In a toy quadcopter, a springy plastic tongue 6 mm wide, with 12.4 mm of free length, lies 1.5 mm below the flat underside of the circuit board and rests on the battery. This part fills that gap near the tongue's free end and must press it down with about 2 N, so that the battery stays behind its catch in a crash, yet give way by up to 0.7 mm more as the battery passes the catch or swells. It has to stay in place on the board while the tongue is brought up from below by hand, and 100,000 are needed a year.

About 2 N over a gap that can nearly halve calls for a soft spring with a long travel, and closed-cell foam gives that in one piece. I cut it from self-adhesive strip, so it sticks to the board before the tongue arrives.

The thickness is 2 mm. Closed to 1.5 mm it is squeezed by a quarter, where the chosen grade pushes back with 40 kPa. The pad is as wide as the tongue, 6 mm, and 9 mm long: with its rounded corners, 53 mm² x 0.04 MPa = 2.1 N. When the battery lifts the tongue by 0.7 mm, 0.8 mm of height is left, so the foam is not yet solid.

The corners have a 1 mm radius.

The part in build123d (millimetres):

```python
"""Foam pad."""

from build123d import *

SHOE_W = 6
PAD_SIZE = (SHOE_W, 9)
PAD_T = 2
PAD_CORNER = 1

with BuildPart() as pad:
    with BuildSketch():
        RectangleRounded(*PAD_SIZE, PAD_CORNER)
    extrude(amount=PAD_T)

result = pad.part
```
